One flat piece serves as both the lower and the upper tray of a small indoor robot, 40,000 a year. From its centre, with x across and y to the rear, the lower tray rests on a bar 24 mm wide along y, held by M4 screws at (-8, -24) and (8, 24). Posts join the trays at (±32, ±40). The lower tray carries a circuit board on 4 mm rivets at (±24, -35) and (±17, 35). The upper one carries a cell holder, 90 x 58 mm, on rivets at (±29.2, ±22), and two posts at (±8, 48). A hand may press 50 N on the holder's edge. The tracks' inner edges run at x = ±52, a front plate stands at y = -64, and screw heads 7.6 mm wide stand at (±8, 56). Owners add M4 parts on an 8 mm grid.

Both trays carry different things, but a spare hole costs only 13 mm of cut in a laser-cut sheet, so one pattern holds every position. I cut it from 3 mm acrylic and leave the sheet's brown paper on. No tool is needed, and the hole pattern can change freely.

The plate is 90 mm wide, as wide as the cell holder, and 104 mm long, which ends it 0.2 mm short of the screw heads. The corners have a 16 mm radius. All 56 holes are 4.2 mm, for M4 screws and rivets alike. Rows at 8 mm pitch follow all four edges for added parts. The pattern is symmetrical left to right.

The lower tray overhangs its bar by 20 mm to the posts. A 50 N press at the holder's side edge puts about 60 N on the posts of that side: 60 × 20 = 1,200 N mm over a modulus of 156 mm³, or 8 MPa on average.

CAD program (CadQuery, mm):

```python
"""Deck."""

import cadquery as cq

GRID = 8
HOLE = 4.2
DECK_W, DECK_L, DECK_T, DECK_R = 90, 104, 3, 16
POSTS = [(x, y) for y in (-5 * GRID, 5 * GRID) for x in (-4 * GRID, 4 * GRID)]
DECK_SPARES = [(x, y) for y in (-4 * GRID, 4 * GRID) for x in (-4 * GRID, 4 * GRID)]
DECK_SCREWS = [(-GRID, -3 * GRID), (GRID, 3 * GRID)]  # through the bar under the lower tray
CELL_PITCH = 14.6
HOLDER_RIVETS = [(x * CELL_PITCH, y) for y in (-22, 22) for x in (-2, 2)]  # between the cells
MAIN_HOLES = [(side * x, y) for x, y in ((24, -35), (17, 35)) for side in (-1, 1)]


def deck_holes():
    rim = [(x * 5 * GRID, k * GRID) for x in (-1, 1) for k in range(-4, 5)] + [(k * GRID, y * 6 * GRID) for y in (-1, 1) for k in range(-4, 5)]
    spine = [(side * x, y) for x, y in DECK_SCREWS for side in (-1, 1)]
    return rim + POSTS + DECK_SPARES + MAIN_HOLES + HOLDER_RIVETS + spine


deck = (
    cq.Workplane("XY")
    .box(DECK_W, DECK_L, DECK_T, centered=(True, True, False))
    .edges("|Z")
    .fillet(DECK_R)
    .faces(">Z")
    .workplane(origin=(0, 0, DECK_T))
    .pushPoints(deck_holes())
    .hole(HOLE)
)

result = deck
```
